- A fork that holds a round headphone cup between two pivots and lets it tilt.
- Datum: centre of the pivot axis; x along the axis, z away from the head.
- Cup: 60 mm across, its flat back at z = 8, with a 7 mm shoulder radius.
- Pivots: 2.6 mm shoulders on x. A spring washer fills the space out to x = ±30.3, and the screw heads start at ±31.8.
- Carrier: a 3.5 mm rod comes down behind the fork and ends level with the cross-piece's lower edge, its axis at x = 0, z = 17.25.
- Tilt wanted: at least 40° with the cup's top toward the head.
- A soft pad surrounds the cup from z = -3.8 toward the head and turns with it.
- Load: 6 N outward, shared by the pivots.
- In full view, and touched by hands and hair.
- 480 a year.

The washer and screw head leave exactly 1.5 mm for each arm, so the fork is a 6.5 x 1.5 mm strip bent into a U, 63.6 mm over the arms. It is 301 stainless, laser cut, bent and polished, and needs no plating where hands rub it.

The cross-piece has its outer face at z = 15.5, where the rod lies on it and is brazed across the full 6.5 mm. Its inner face is at 14. The cup's back meets its edge when 14 cos θ - 3.25 sin θ = 8, at 43°.

The inside bends are 8.5 mm, easy for hard strip and clear of the cup's shoulder. The arms run 3 mm past the axis. Their 1.5 mm corner radii keep the ends within 3.8 mm of it, so they only just reach the pad as the cup tilts.

The holes are 2.9 mm on 2.6 mm shoulders, to allow for bending error. At 6 N the middle sees 3 × 31 / 2.44 = 38 MPa.

CAD program (CadQuery, mm):

```python
"""Yoke."""

import cadquery as cq

YOKE_W, YOKE_T, YOKE_R = 6.5, 1.5, 8.5
YOKE_REACH, YOKE_TAIL, YOKE_END_R = 15.5, 3, 1.5
POCKET_X = 29
FLANGE_T = 0.5
WAVE_H = 0.8
PIVOT_X = POCKET_X + FLANGE_T
YOKE_X = PIVOT_X + WAVE_H
YOKE_HOLE = 2.9

outer_r = YOKE_R + YOKE_T
bend_x = YOKE_X - YOKE_R
bend_z = YOKE_REACH - outer_r

yoke = (
    cq.Workplane("XZ")
    .moveTo(YOKE_X + YOKE_T, -YOKE_TAIL)
    .vLineTo(bend_z)
    .tangentArcPoint((-outer_r, outer_r))
    .hLineTo(-bend_x)
    .tangentArcPoint((-outer_r, -outer_r))
    .vLineTo(-YOKE_TAIL)
    .hLineTo(-YOKE_X)
    .vLineTo(bend_z)
    .tangentArcPoint((YOKE_R, YOKE_R))
    .hLineTo(bend_x)
    .tangentArcPoint((YOKE_R, -YOKE_R))
    .vLineTo(-YOKE_TAIL)
    .close()
    .extrude(YOKE_W / 2, both=True)
)
yoke = yoke.edges("|X").edges("<Z").fillet(YOKE_END_R)

pivot_hole = cq.Workplane("YZ").circle(YOKE_HOLE / 2).extrude(1.5 * YOKE_X, both=True)

result = yoke.cut(pivot_hole)
```
